Please design the end wall of a welded robot pedestal. Each pedestal has two, so we need 1,000 a year.

Take the middle of the foot plate's upper face as datum. The top plate's underside lies 657.6 mm above it. Two side walls, 9.5 mm thick, stand with their inner faces 355 mm either side of the middle at the foot, and lean inward by 5°. Their edges end on a plane that meets the foot plate 447 mm from the middle and leans inward by 8°. Your wall lies on that plane, covers those edges, and is welded to them and to both plates.

The robot above tips the pedestal with 12 kN m at rest. Allow twice that, which puts up to 35 kN of push or pull into one end wall. It stands indoors in dust and oil mist.

The two leaning planes of the side walls make this a trapezoid. I run it out to their outer faces, so it is 729 mm wide at the foot, 614 at the top and 663 high along the slope. The side walls' edges are then hidden behind it. Outside, the plates finish flush and leave a fillet weld no corner to lie in, so the corner welds run inside, where the torch reaches until the top plate goes on.

I cut it by laser from S235 plate, 9.53 mm thick. At the narrow top, 35 kN over 614 x 9.53 mm is 6 MPa, so strength doesn't set the thickness. I match the side walls, which gives even heat at the corner welds and a stiff box.

The edges stay square. On a wall leaning 8° that leaves a gap of 9.53 x sin 8° = 1.3 mm along one side of each horizontal edge, which a fillet weld bridges. So the blank needs no bevelling, holes or bends, and the same piece serves at both ends.

The part in build123d (millimetres):

```python
"""Pedestal end, drawn flat. The origin is the middle of the inner face's lower edge; y runs up the slope and z outward."""

import math
from build123d import *

Z = Vector(0, 0, 1)
FOOT_T = 25.4
TOP_UNDER = 683
WALL_T = 9.53
WALL_REACH = (447, 355)  # from the middle to the end and the side walls, at the foot
WALL_LEAN = (8, 5)


def sin(angle):
    return math.sin(math.radians(angle))


def cos(angle):
    return math.cos(math.radians(angle))


def tan(angle):
    return math.tan(math.radians(angle))


def point(place, *at):
    return (place * Pos(Vector(*at))).position


def direction(place, way):
    return point(place, way) - place.position


def lifted(place, height, over=False):
    return place * Pos(0, 0, height) * Rot(180 * over, 0, 0)


def sketch(outline, place=Pos()):
    """A circle of that diameter, or an outline with its radii and chamfers."""
    with BuildSketch(Plane(place)) as drawn:
        if not isinstance(outline, list):
            Circle(outline / 2)
        else:
            clockwise = sum(a[0] * b[1] - a[1] * b[0] for a, b in zip(outline, outline[1:] + outline[:1])) < 0
            Polygon(*[corner[:2] for corner in outline[::-1 if clockwise else 1]], align=None)
            for u, v, size in [corner for corner in outline if corner[2:] and corner[2]]:
                corner = drawn.vertices().sort_by_distance((u, v, 0))[0]
                fillet(corner, size) if size > 0 else chamfer(corner, -size)
    return drawn.sketch


def slab(outline, start, end, place=Pos(), mode=Mode.ADD, taper=0, edge=0):
    """Extrudes an outline along the place's z; edge rounds its far end."""
    way = direction(place, Z) * math.copysign(1, end - start)
    face = sketch(outline, lifted(place, start)).face()
    with BuildPart() as prism:
        extrude(face if face.normal_at().dot(way) > 0 else -face, abs(end - start), dir=way, taper=taper)
        if edge:
            fillet(prism.faces().sort_by(Axis((0, 0, 0), way))[-1].edges(), edge)
    add(prism.part, mode=mode)


def wall_outline(end):
    """The end walls run over the edges of the side walls."""
    lean, other = WALL_LEAN if end else WALL_LEAN[::-1]
    slant = (TOP_UNDER - FOOT_T - WALL_T * sin(lean)) / cos(lean)
    foot = WALL_REACH[1] + WALL_T if end else WALL_REACH[0] - WALL_T * sin(lean) * tan(other)
    top = foot - slant * cos(lean) * tan(other)
    return [(-foot, 0), (foot, 0), (top, slant), (-top, slant)]


with BuildPart() as wall:
    slab(wall_outline(True), 0, WALL_T)

result = wall.part
```
